- Grip by which a loaded circuit board is lifted out of a server, with fingers hooked under it on both sides of its middle.
- Datum: top of the sliding stem's head, on its axis.
- Stem head: 40 mm long, 8 mm wide, 6 mm high, with two M3 threads 15 mm either side of the axis.
- Below the head is the top of a fixed post, 22 x 14 mm, which the bar must not touch when parked.
- Neighbours: a row of heat sinks begins 11 mm from the axis on one side. An air baffle lies 13 mm above the datum when parked.
- Load: 200 N, shared by the two sides, about 52 mm from the axis.
- Warm air to 60 °C; flame-retardant.
- 6,000 a year.

Fingers carry 100 N on each side, so I want a wide bar, with no metal to short against the electronics. It is moulded in PA6 with 30% glass, V0 grade, 165 mm long, 16 mm wide and 10 mm high.

The bar is hollow from below, with sides and top about 2.5 mm thick, so it cools evenly and drops over the stem's head. Its walls have 1° of draft from the one parting plane at the rim. The skirt reaches 5 mm below the datum and stops 1 mm above the post.

The middle stays solid where the screws clamp it. Their heads sink into a 2.5 mm deep recess, leaving 2.5 mm of plastic beneath.

The worst bending is at the screws: 100 x (52 - 15) = 3,700 Nmm. The section there has about 530 mm⁴ with its lower edge 5.7 mm from the neutral axis, so the stress is 40 MPa, within this grade even when warm and moist.

The part in FreeCAD (millimetres):

```python
"""Lift bar. Hollow from below; it lies on the stem's head at z = 0."""

import math

import FreeCAD as App
import Part
from FreeCAD import Vector

STEM_HEAD = 9
BAR_W, BAR_D, BAR_H, BAR_SCREW = 165, 16, 11, 15

low = STEM_HEAD - 3
draft = math.tan(math.radians(1))
Z = Vector(0, 0, 1)


def block(bottom, top, height, pos):
    """Straight-sided block between two centred rectangles, standing on pos."""
    (x1, y1), (x2, y2) = bottom, top
    wedge = Part.makeWedge(
        -x1 / 2, 0, -y1 / 2, -y2 / 2, -x2 / 2,
        x1 / 2, height, y1 / 2, y2 / 2, x2 / 2,
    )
    return wedge.rotated(Vector(0, 0, 0), Vector(1, 0, 0), 90).translated(pos)


def sector(r1, r2, height, pos, start, sweep):
    """Part of an upright cone, from the angle start on."""
    return Part.makeCone(r1, r2, height, pos, Z, sweep).rotated(pos, Z, start)


# bar with corners of radius 2
h = BAR_H - 1
s = h * draft
r = 2
base = Vector(0, 0, -low + 1)
inner_w, inner_d = BAR_W - 2 * r, BAR_D - 2 * r
along = block((inner_w, BAR_D), (inner_w, BAR_D - 2 * s), h, base)
across = block((BAR_W, inner_d), (BAR_W - 2 * s, inner_d), h, base)
corners = [
    sector(r, r - s, h, base + Vector(i * inner_w / 2, j * inner_d / 2, 0), start, 90)
    for i, j, start in ((1, 1, 0), (-1, 1, 90), (-1, -1, 180), (1, -1, 270))
]
bar = along.multiFuse([across] + corners).removeSplitter()

h = low - 1
s = h * draft
hollow = block(
    (BAR_W - 5, BAR_D - 5), (BAR_W - 5 - 2 * s, BAR_D - 5 - 2 * s), h, base
)

h = 2.5
s = h * draft
pockets = [
    block(
        (55.8, BAR_D - 5.2),
        (55.8 - 2 * s, BAR_D - 5.2 - 2 * s),
        h,
        Vector(x, 0, 0),
    )
    for x in (-52, 52)
]

# the slot narrows towards its floor
floor = BAR_H - low - h
straight = 2 * BAR_SCREW + 4
slot = block(
    (straight, 8 - 2 * s), (straight, 8), h, Vector(0, 0, floor)
).multiFuse([
    sector(4 - s, 4, h, Vector(straight / 2, 0, floor), -90, 180),
    sector(4 - s, 4, h, Vector(-straight / 2, 0, floor), 90, 180),
]).removeSplitter()

screws = [
    Part.makeCylinder(1.7, BAR_H + 1, Vector(x, 0, -low))
    for x in (-BAR_SCREW, BAR_SCREW)
]

result = bar.cut(hollow)
for tool in pockets + [slot] + screws:
    result = result.cut(tool)
result = result.removeSplitter()
Part.show(result)
```
